- Carries 400 A into a vacuum switch and holds its stationary contact. The whole bottle hangs on it.
- Datum: the inner face of a steel end plate, 4.5 mm thick with a 17.5 mm bore.
- Outside the plate, a split clamp for a 17.5 mm round terminal grips 24 mm of length.
- Inside, the contact has a socket 16 mm across and 2 mm deep. The socket's bottom is 28 mm from the datum.
- Closed, the contacts press with about 750 N. Open, the stem is pulled outward with about 170 N.
- Current density no more than 3.5 A/mm².
- High vacuum on one side; joints made near 900 °C.
- 12,000 a year.

Oxygen-free copper conducts well and can be brazed in vacuum without gassing. At 12,000 a year I cold-head the blank, which saves turning a 22 mm bar down to the two thinner ends, and then turn the fits.

The terminal is 17.45 mm across and 28.5 mm long: 4.5 mm in the plate and 24 mm for the clamp. Its 239 mm² carry 1.7 A/mm². Inside, the body is 22 mm across and 19 mm long. The step between them is the shoulder that seats on the plate, so the outward pull bears on steel and doesn't rest on the braze alone.

The nose is 15.95 mm across and 9 mm long, and enters the contact's socket with 0.05 mm of play. At 200 mm² it carries 2.0 A/mm², and 750 N presses its end with about 4 MPa, which even annealed copper bears. The outer edges are broken by 0.4 mm.

CAD program (OpenSCAD, mm):

```openscad
// Fixed stem. The nose for the contact stands on z = 0 and the terminal points up.
// The datum, the end plate's inner face, is at z = 28, where the shoulder seats.
// TOUCH_Z and SHOULDER_Z are heights in the bottle instead, from the end of its ceramic body toward the contacts.

$fn = 96;

PLAY = 0.05;  // taken off each shaft in a machined bore
EDGE = 0.4;  // broken edges
SEAL_RING_HIGH = 7;  // a thin metal ring holds the end plate this far off the ceramic
PLATE_T = 2.5;
SPIGOT_H = 1;  // a step on the plate's inner side, which centres that ring; the hub is a second step
FIXED_HUB_H = 1;
TERMINAL_D = 17.5;  // the fixed stem, which the contactor's split clamp grips
TERMINAL_L = 24;
STEM_D = 16;
BODY_D = 22;  // the fixed stem inside the bottle
FIXED_NOSE_L = 9;
TOUCH_Z = 28;  // where the two contacts meet
CONTACT_T = 7;
SOCKET_H = 2;
SHOULDER_Z = -SEAL_RING_HIGH + SPIGOT_H + FIXED_HUB_H;
FIXED_SHANK_L = TERMINAL_L + PLATE_T + SPIGOT_H + FIXED_HUB_H;
FIXED_BODY_L = TOUCH_Z - CONTACT_T + SOCKET_H - FIXED_NOSE_L - SHOULDER_Z;

module rod() {
    nose_r = (STEM_D - PLAY) / 2;
    body_r = BODY_D / 2;
    shank_r = (TERMINAL_D - PLAY) / 2;
    body_top = FIXED_NOSE_L + FIXED_BODY_L;
    top = body_top + FIXED_SHANK_L;

    rotate_extrude()
        polygon([
            [0, 0],
            // nose
            [nose_r - EDGE, 0],
            [nose_r, EDGE],
            [nose_r, FIXED_NOSE_L],
            // body
            [body_r - EDGE, FIXED_NOSE_L],
            [body_r, FIXED_NOSE_L + EDGE],
            [body_r, body_top - EDGE],
            [body_r - EDGE, body_top],
            // shank
            [shank_r, body_top],
            [shank_r, top - EDGE],
            [shank_r - EDGE, top],
            [0, top]
        ]);
}

rod();
```
